Please design the seat for the battery of a mobile robot. The pack weighs 19 kg and measures 180 mm along the robot, 290 mm across and 210 mm high. Its edges are rounded to a radius of 4 mm. It stands on the frame's flat steel floor.

Two straps over the top hold it down and keep it from moving sideways. Their legs come down 146 mm either side of the pack's middle. Your part has to stop it from sliding forward or back, including a knock of 1 g, about 190 N, when the robot runs into something.

The robot's load plate stays on during service. Its underside is 254 mm above the frame's floor, so the pack can only be lifted a little before it is drawn out to the rear. We build 200 robots a year, for dry halls.

Height decides this part. The pack takes 210 of the 254 mm, so the seat must be thin and its lips low enough to lift over. A 2 mm sheet leaves 42 mm above the pack. Lips 25 mm high overall hold its lowest 23 mm, and it clears them with room to spare.

It is a shallow channel in DC01, laser-cut and folded twice, with 182 mm between the lips: 1 mm of play at each side of the pack. Across the robot it is open-ended and 280 mm long, so it ends 6 mm short of each strap leg. The straps do the sideways work.

If the 190 N knock lands on the top of one lip, the fold sees 190 x 23 = 4.4 Nm. Over 280 mm of 2 mm sheet that is about 23 MPa. The floor has three 50 mm holes along its middle, and the channel is welded to the frame.

CAD program (FreeCAD, mm):

```python
"""Battery cradle."""

import FreeCAD as App
import Part
from FreeCAD import Vector

BATTERY = (180, 290, 210)
CRADLE_T = 2


def block(width, length, z, height, radius):
    """A block centred on the Z axis, with its two long bottom edges rounded."""
    box = Part.makeBox(width, length, height, Vector(-width / 2, -length / 2, z))
    edges = [e for e in box.Edges
             if abs(e.CenterOfMass.z - z) < 1e-6 and abs(e.CenterOfMass.x) > 1]
    return box.makeFillet(radius, edges)


half = BATTERY[0] / 2 + 1 + CRADLE_T
length = 2 * (BATTERY[1] / 2 - 5)

outside = block(2 * half, length, 0, 25, 2 * CRADLE_T)
inside = block(2 * (half - CRADLE_T), length + 20, CRADLE_T, 25, CRADLE_T)
cradle = outside.cut(inside)

for y in (-80, 0, 80):
    cradle = cradle.cut(Part.makeCylinder(50 / 2, 3 * CRADLE_T, Vector(0, y, -CRADLE_T)))

result = cradle
Part.show(result)
```
